- Steadies two gas valves that hang at the end of an ampoule machine's table, each at the foot of a chain of screwed fittings.
- The origin is the middle of the top edge of the brass mixing block, which is 90 wide, 32 high and 25 thick. This part lies between the block and the table's edge.
- Two M5 screws hold the block to the table, at 10 mm to either side and 8 below the top. They pass through this part.
- Valves: their backs are flush with the block's. Each has two M4 threads, 7 deep, at 33 mm to either side and 195 and 213 below the top.
- Five screwed joints in each chain let these heights vary by up to 2 mm.
- A knock of 50 N at a valve, 204 below the top, must not bend the G1/8 threads at the block.
- Yearly need: 20.

Without support, 50 N at the valve acts 172 mm below the block's G1/8 thread: 8.6 N m, or about 145 MPa in a hollow brass thread. That is too near bending, and a bent gas joint leaks.

A flat plate behind both chains ties the valves together. It is 3 mm 304, 90 wide like the block and 225 high, so it ends 12 mm below the lowest screws. On edge it takes a sideways knock easily. Toward the table it is limp, 50 x 196³ / (3 x 193,000 x 202) = 3.2 mm, so there it mainly spreads the knock over both chains; that is to be tested.

The block's own two screws clamp its top through 5.5 mm holes. The valves are screwed on from behind through upright slots, 4.5 wide and 8.5 long, which take up the 2 mm each way, so no chain is strained when it is fastened. It is laser-cut with rounded corners and deburred; no bend is needed.

The part in FreeCAD (millimetres):

```python
"""Gas panel. Carries the solenoid valves, so that no knock bends the threads above them.

Here y points up and its zero lies 2 above the block's top edge; z runs from the table's edge (0) to the block's back (3).
"""

import FreeCAD as App
import Part
from FreeCAD import Vector

MIXER_L = 90
MIXER_TOP = -2
MIXER_H = 32
GAS_PORTS = (-33, 33)
MIXER_SCREWS = ((-10, -10), (10, -10))
ARRESTOR_L = 55
UNION_L = 28
NEEDLE_VALVE_L = 40
NEEDLE_VALVE_AT = ARRESTOR_L + UNION_L  # each valve hangs on a union, so it is turned to face forward
GAS_VALVE_AT, GAS_VALVE_SCREWS, GAS_PANEL_T = NEEDLE_VALVE_AT + NEEDLE_VALVE_L + UNION_L, (12, 30), 3
CLEAR = {3: 3.4, 4: 4.5, 5: 5.5, 6: 6.6, 8: 9, 10: 11}


def slot(x, y, length, d, depth):
    """An upright slot around (x, y), with length between the centres of its ends."""
    r = d / 2
    top, bottom = y + length / 2, y - length / 2
    wire = Part.Wire([
        Part.LineSegment(Vector(x + r, bottom, 0), Vector(x + r, top, 0)).toShape(),
        Part.Arc(Vector(x + r, top, 0), Vector(x, top + r, 0), Vector(x - r, top, 0)).toShape(),
        Part.LineSegment(Vector(x - r, top, 0), Vector(x - r, bottom, 0)).toShape(),
        Part.Arc(Vector(x - r, bottom, 0), Vector(x, bottom - r, 0), Vector(x + r, bottom, 0)).toShape(),
    ])
    return Part.Face(wire).extrude(Vector(0, 0, depth))


VALVE_SCREWS = [(x, MIXER_TOP - MIXER_H - GAS_VALVE_AT - down) for x in GAS_PORTS for down in GAS_VALVE_SCREWS]

low = VALVE_SCREWS[1][1] - 12
panel = Part.makeBox(MIXER_L, MIXER_TOP - low, GAS_PANEL_T, Vector(-MIXER_L / 2, low, 0))
panel = panel.makeFillet(4, [e for e in panel.Edges if e.BoundBox.ZLength > GAS_PANEL_T / 2])

cuts = [slot(x, y, 4, CLEAR[4], GAS_PANEL_T) for x, y in VALVE_SCREWS]
cuts += [Part.makeCylinder(CLEAR[5] / 2, GAS_PANEL_T, Vector(x, y, 0)) for x, y in MIXER_SCREWS]
panel = panel.cut(cuts)

result = panel
Part.show(result)
```
